On the right of a robot's elbow, the sleeve with the welding gun's supplies must be held before it loops on to the wrist. The elbow offers two flat pads, each 96 mm long and 34 high, 110 mm apart in height, with two tapped M8 holes 66 mm apart in each. Taking the middle of these four holes as datum, the sleeve runs forward past a point 255 mm in front and 70 mm above. A separate strap holds it there; it needs two M6 threads, 104 mm apart, one above the other. The loop can pull with 200 N in any direction. Weld spatter reaches the place. One per robot, 1,500 a year.

Pads and sleeve lie side by side, so a flat plate reaches from one to the other without a bend. It is laser-cut from 6.35 mm mild steel, tapped and painted. That thickness gives the strap's M6 screws about one diameter of thread, so no nuts are needed behind.

The plate is 144 mm high over the pads and runs 300 mm forward of the datum; its lower edge slopes up where nothing is held. The strap's threads are at 18 and 122 mm above the datum.

A sideways pull is the worst, since it bends the plate flatwise about the front pair of screws. There, 126 mm of height is left beside the holes: 200 × 222 / (126 × 6.35² / 6) ≈ 52 MPa, far below the yield of 235.

The model, in FreeCAD:

```python
"""Dress plate, drawn lying flat: x is forward, y up and z away from the elbow. The origin is the middle of the four M8 holes, on the pads' faces."""

import math
import FreeCAD as App
import Part
from FreeCAD import Vector


def corners_of(width, height):
    return tuple((u * width / 2, v * height / 2) for u in (-1, 1) for v in (-1, 1))


CLEARANCE = {8: 9}
THICK = 6.35  # steel sheet of brackets

CLAMP_BOLTS = ((-52, 0), (52, 0))
DRESS_PLATE_BOLTS = corners_of(66, 110)
DRESS_PLATE_CLAMP = App.Placement(Vector(255, 70, THICK), App.Rotation(Vector(0, 0, 1), -90))


def outline(*corners):
    """A face through corners (u, v); a third number rounds a corner."""
    points, cuts = [Vector(c[0], c[1], 0) for c in corners], []
    for k, corner in enumerate(corners):
        here, size = points[k], corner[2]
        before = (points[k - 1] - here).normalize()
        after = (points[(k + 1) % len(points)] - here).normalize()
        half = before.getAngle(after) / 2
        reach = size / math.tan(half)
        middle = here + (before + after).normalize() * (size / math.sin(half) - size)
        cuts.append((here + before * reach, middle, here + after * reach))
    edges = []
    for (start, middle, end), following in zip(cuts, cuts[1:] + cuts[:1]):
        edges.append(Part.Arc(start, middle, end).toShape())
        edges.append(Part.LineSegment(end, following[0]).toShape())
    return Part.Face(Part.Wire(edges))


def drill(points, d):
    """Cylinders right through the plate."""
    return [Part.makeCylinder(d / 2, THICK + 2, Vector(p[0], p[1], -1)) for p in points]


def dress_plate_blank():
    blank = outline((-50, -72, 10), (110, -72, 30), (300, -20, 10), (300, 200, 10), (215, 200, 10), (190, 72, 30), (-50, 72, 10)).extrude(Vector(0, 0, THICK))
    return blank.cut(drill(DRESS_PLATE_BOLTS, CLEARANCE[8]))


blank = dress_plate_blank()
place = DRESS_PLATE_CLAMP

bracket = blank.cut(drill([place.multVec(Vector(u, v, 0)) for u, v in CLAMP_BOLTS], 6))

result = bracket
Part.show(result)
```
